Solvent vapour leaves our wet bench by one upright pipe to the building's 8 inch (203.2 mm) duct, which pulls 250 Pa. Expect about 1,200 m³/h.

The pipe stands on the pneumatic bay's floor, 1,012 mm above the building floor, and must end 100 mm over the cabinet's roof, at 2,380 mm. On the way it crosses the room that holds the robot's motors, where no vapour may escape.

A damper sits in it: a blade of 194 mm on a level shaft that runs front to rear, 2,160 mm above the floor. The shaft's two stainless bosses, 20 mm across, sit in the pipe's front and rear. A gauge must read the suction that the damper leaves for the bench; its stainless tube connector goes on the left side at 1,900 mm. We build 12 benches a year, each with one riser.

The pipe crosses the motors' room, so I make it in one length of 1,368 mm, with a welded seam and no joints on the way. It is 1.52 mm 304 sheet, laser-cut flat with its holes, then rolled and seam welded. That takes no tooling for 12 a year, and the steel bears solvent vapour.

The outside is 203.2 mm, the building duct's own size. The bore is then 200.2 mm, and 1,200 m³/h runs at 0.333 / 0.0315 = 10.6 m/s. The damper's 194 mm blade keeps 3 mm all round.

Two holes of 20.2 mm face each other at the damper's height, 1,148 mm up the pipe. They leave 0.1 mm round the bosses, a gap that the weld closes.

The gauge's hole is 3 mm, on the left, 888 mm up. That is 260 mm below the damper, on the bench's side of it, so the gauge shows what the bench really gets.

The part in OpenSCAD (millimetres):

```openscad
// Exhaust riser, drawn from its foot: z = 0 is the pneumatic bay's floor. Passes the robot's room shut, so that no vapour gets to the motors.

$fn = 256;

SKIN = 1.52;
FIT = 0.2;  // round what is welded into an opening
BAY_Z = 1012;
EXHAUST_D = 203.2;
EXHAUST_TOP = 2380;
DAMPER_Z = 2160;
DAMPER_BOSS = [20, 22];
RISER_TAP_Z = 1900;
TAP_HOLE = 3;
eps = 0.1;

module pipe(d, wall, length) {
    difference() {
        cylinder(d = d, h = length);
        translate([0, 0, -eps])
            cylinder(d = d - 2 * wall, h = length + 2 * eps);
    }
}

difference() {
    pipe(EXHAUST_D, SKIN, EXHAUST_TOP - BAY_Z);

    translate([0, 0, DAMPER_Z - BAY_Z])
        rotate([90, 0, 0])
            cylinder(d = DAMPER_BOSS[0] + FIT, h = EXHAUST_D + 2 * eps, center = true);

    translate([-EXHAUST_D / 2 - eps, 0, RISER_TAP_Z - BAY_Z])
        rotate([0, 90, 0])
            cylinder(d = TAP_HOLE, h = EXHAUST_D / 2 + eps);
}
```
